A clamping wheel is moved against a band by turning its carrier, and that carrier is the part wanted. Depths count from its top face.

It turns in two bearings 50 × 65 × 7, at depths 0.1 to 7.1 and 33.1 to 40.1. The wheel's spindle runs inside it, on an axis 7 mm to one side (call that direction 90°), in bearings 12 × 32 × 10 at 0.05 to 10.05 and 15 × 32 × 13 at 31.5 to 44.5. The wheel's rim turns 46 mm down.

A crank bolts on top with three M4 at 17 mm radius, at 220°, 270° and 320°, and two 4 mm dowels at 18.4 mm radius, at 190° and 350°. It brings 12.5 N m. The wheel pushes sideways with 2,180 N at a depth of 51.5 mm. Quantity: 80 a year, for outdoor use.

The sizes leave little metal. A 32 mm seat set 7 mm off centre in a 50 mm barrel has a wall of 25 − 7 − 16 = 2 mm at its thinnest. Hence 7075-T6, which is nearly twice as strong as common 6061.

The outside is turned first. Both spindle seats are then bored in one chucking, the far one from behind, so that they share one axis. Between them the bore narrows to 28 mm and gives both outer rings a shoulder. The seats are a slip fit for retaining compound, because a press fit would swell the thin wall.

At the lower end a 54 mm flange bears on the inner ring of the lower 50 mm bearing and sets the height. The body is 45 mm long, which covers the lower spindle bearing and stays above the rim.

The thick side takes the crank's threads and dowels. Three 8 mm holes from below remove spare weight there.

The part in build123d (millimetres):

```python
"""Eccentric. The origin lies on the barrel's axis in the lower face; the top face, from which depths count, is at z = 45.

WING_TOP and the sizes that end in _Z are heights in the machine, where the lower face lies at 230.
"""

import math
from build123d import *

def polar(radius, degrees, centre=(0, 0)):
    return (centre[0] + radius * math.cos(math.radians(degrees)), centre[1] + radius * math.sin(math.radians(degrees)))


PITCH = {3: 0.5, 4: 0.7, 5: 0.8, 6: 1.0, 8: 1.25}
CORE = {3: 2.5, 4: 3.3, 5: 4.2, 6: 5.0, 8: 6.8}
LEAD_IN = 0.5
BEARING_SLIP = 0.02
WING_Z = 257
WING_T = 18
WING_TOP = WING_Z + WING_T
BEARING_3002 = (15, 32, 13)
BEARING_6201 = (12, 32, 10)
BEARING_61810 = (50, 65, 7)
TUBE_Z = 230
LOW_BEARING_Z = 230.5
RELIEF_D = 28
END_PLAY = 0.05
THROW = 7
ECCENTRIC_FLANGE = 54
ECCENTRIC_PLAY = 0.03
PINCH_TUBE_Z = 234.9
CRANK_DOWELS, CRANK_DOWEL, CRANK_DOWEL_SUNK = [polar(18.4, a) for a in (190, 350)], (4, 12), 7
CRANK_SCREWS, CRANK_THREAD = [polar(17, a) for a in (220, 270, 320)], 10
ECCENTRIC_HOLLOW = (8, 26)
DOWN = (Align.CENTER, Align.CENTER, Align.MAX)
CUT = Mode.SUBTRACT
Z = Vector(0, 0, 1)


def on(origin, normal, x_dir=None):
    """A place on a face: z points out of it."""
    return Location(Plane(origin=origin, x_dir=x_dir, z_dir=normal))


def level(points, z):
    return [Pos(x, y, z) for x, y in points]


def under(points, z):
    return [on((x, y, z), -Z) for x, y in points]


def drilled(d, depth):
    Cylinder(d / 2, depth, align=DOWN, mode=CUT)


def pointed(d, depth):
    """A blind hole that ends in the drill's point."""
    add(lathed([(0, 0), (d / 2, 0), (d / 2, -depth), (0, -depth - d / 2 / math.tan(math.radians(59)))]), mode=CUT)


def tapped(m, depth):
    drilled(m, depth)
    drilled(CORE[m], depth + 3 * PITCH[m])


def outline(points, plane=Plane.XY):
    """A sketch through corners (x, y) or (x, y, radius)."""
    with BuildSketch(plane) as sketch:
        Polygon(*[p[:2] for p in points], align=None)
        for p in points:
            if len(p) > 2:
                fillet(sketch.vertices().sort_by_distance((*p[:2], 0))[0], p[2])
    return sketch.sketch


def turned(profile, mode=Mode.ADD):
    """Revolves (radius, z) corners about Z."""
    revolve(outline(profile, Plane.XZ), Axis.Z, mode=mode)


def steps(*lands, bore=0, edge=LEAD_IN):
    """The (radius, z) corners of a turned piece from lands (diameter, from, to), with broken ends."""
    points = [p for d, low, high in lands for p in ((d / 2, low), (d / 2, high))]
    (r0, z0), (r1, z1) = points[0], points[-1]
    return [(bore / 2, z0), (r0 - edge, z0), (r0, z0 + edge), *points[1:-1], (r1, z1 - edge), (r1 - edge, z1), (bore / 2, z1)]


def lathed(profile):
    with BuildPart() as piece:
        turned(profile)
    return piece.part


def bearing_bores(height):
    """Seats for a 6201 above and a 3002 below with a relief between them, as (radius, z) corners from the top down."""
    seat, low = (BEARING_6201[1] + BEARING_SLIP) / 2, LOW_BEARING_Z - TUBE_Z + BEARING_3002[2]
    high = height - BEARING_6201[2] - 2 * END_PLAY
    return [(seat + LEAD_IN, height), (seat, height - LEAD_IN), (seat, high), (RELIEF_D / 2, high), (RELIEF_D / 2, low),
            (seat, low), (seat, LEAD_IN), (seat + LEAD_IN, 0)]


ECCENTRIC_H = WING_TOP - TUBE_Z
ECCENTRIC_PROFILE = steps((ECCENTRIC_FLANGE, 0, PINCH_TUBE_Z - END_PLAY - TUBE_Z), (BEARING_61810[0] - ECCENTRIC_PLAY, PINCH_TUBE_Z - END_PLAY - TUBE_Z, ECCENTRIC_H), edge=0.4)
PILOT_R, PILOT_DEPTH = CRANK_DOWEL[0] / 2 - 0.1, CRANK_DOWEL_SUNK + 0.5  # the drill ahead of the reamer

bores = bearing_bores(ECCENTRIC_H)
with BuildPart() as eccentric:
    turned(ECCENTRIC_PROFILE)
    with Locations((0, THROW)):
        add(lathed([(0, ECCENTRIC_H), *bores, (0, 0)]), mode=CUT)
    with Locations(*level(CRANK_SCREWS, ECCENTRIC_H)):
        tapped(4, CRANK_THREAD)
    with Locations(*under(CRANK_SCREWS, 0)):
        pointed(*ECCENTRIC_HOLLOW)
    with Locations(*level(CRANK_DOWELS, ECCENTRIC_H)):
        drilled(CRANK_DOWEL[0], CRANK_DOWEL_SUNK)
        pointed(2 * PILOT_R, PILOT_DEPTH)

result = eccentric.part
```
